- The first gear of a small gearmotor, fixed on the motor's shaft.
- Datum: the motor's front face, on its axis. The shaft is 2 mm thick and 9.5 mm long, with a slightly raised knurl from 2.5 to 5.5 mm.
- Mate: a crown gear with 26 teeth, module 0.5, 20°, its axis square to the shaft and 14.7 mm out. Its teeth mesh between 7.7 and 8.6 mm out; their tips lie 1.62 mm from the shaft's axis and their roots 2.75 mm. Reduction 3.25:1.
- Room: the motor's front boss is 1.6 mm high. On the side away from the crown gear, another gear's face may come within 2.85 mm of the axis.
- 6.5 N mm with the motor stalled, 10,500 rpm free.
- It must never slip or split; 40,000 a year.

26 / 3.25 gives 8 teeth. So few need a profile shift, here 0.3, to keep thick roots. The tip is 5.25 mm across, which stays 0.12 mm off the crown gear's roots and clears the gear on the other side.

Splitting is the main risk. Under the rounded roots only 0.5 mm of wall is left round the shaft, too little for a press fit. So the part has two zones. The 4 mm of teeth slip over the shaft with a 2.02 mm bore. Behind them a plain hub, 4.4 mm across and 3 mm long, is bored 1.9 mm and pressed on the knurl, with 1.25 mm of wall to carry the hoop stress.

Moulded PA6 gives under the press fit and takes the shock of a stall. The part ends flush with the shaft's tip, and its hub stops 0.9 mm short of the motor's boss. A lead-in at the hub's mouth starts it straight.

The part in CadQuery (millimetres):

```python
"""Motor pinion. The origin lies on the axis at the shaft's tip, 9.5 mm out from the motor's front face; the motor is towards -z."""

import math
import cadquery as cq

LEAD_IN = 0.3
PRESSURE_ANGLE, BACKLASH = 20, 0.08
MOTOR_PINION = (0.5, 8, 0.3, 5.25, 3.55)
PINION_FACE, PINION_L, PINION_HUB_D = 4, 7, 4.4
PINION_BORE, PINION_SLIP = 1.9, 2.02  # only the thick hub is pressed on; under the teeth the bore slips over the shaft


def polar(radius, degrees):
    return radius * math.cos(math.radians(degrees)), radius * math.sin(math.radians(degrees))


def gear_outline(module, teeth, shift, tip_d, foot_d):
    """Involute teeth with fully rounded roots, the first on x; each flank is the arc through three points of its involute."""
    pitch_r, angle, pitch = module * teeth / 2, math.radians(PRESSURE_ANGLE), 360 / teeth
    base_r, tip_r, foot_r = pitch_r * math.cos(angle), tip_d / 2, foot_d / 2
    thickness = module * (math.pi / 2 + 2 * shift * math.tan(angle)) - BACKLASH / 2
    start_r = max(base_r, foot_r)
    middle_r = (tip_r + 2 * start_r) / 3

    def half(radius):
        roll = math.acos(min(base_r / radius, 1))
        return math.degrees(thickness / (2 * pitch_r) + math.tan(angle) - angle - math.tan(roll) + roll)

    outline = cq.Workplane("XY").moveTo(*polar(foot_r, -half(foot_r)))
    for middle in [k * pitch for k in range(teeth)]:
        if foot_r < base_r:
            outline = outline.lineTo(*polar(base_r, middle - half(base_r)))
        outline = (
            outline
            .threePointArc(polar(middle_r, middle - half(middle_r)), polar(tip_r, middle - half(tip_r)))
            .threePointArc(polar(tip_r, middle), polar(tip_r, middle + half(tip_r)))
            .threePointArc(polar(middle_r, middle + half(middle_r)), polar(start_r, middle + half(start_r)))
        )
        if foot_r < base_r:
            outline = outline.lineTo(*polar(foot_r, middle + half(foot_r)))
        outline = outline.tangentArcPoint(polar(foot_r, middle + pitch - half(foot_r)), relative=False)
    return outline.close()


hub = (
    cq.Workplane("XY", origin=(0, 0, -PINION_FACE))
    .circle(PINION_HUB_D / 2)
    .extrude(-(PINION_L - PINION_FACE))
)

pinion = (
    gear_outline(*MOTOR_PINION)
    .extrude(-PINION_FACE)
    .union(hub)
    .faces(">Z")
    .workplane(origin=(0, 0, 0))
    .cboreHole(PINION_BORE, PINION_SLIP, PINION_FACE)
    .faces("<Z")
    .edges(cq.selectors.RadiusNthSelector(0))
    .chamfer(LEAD_IN)
)

result = pinion
```
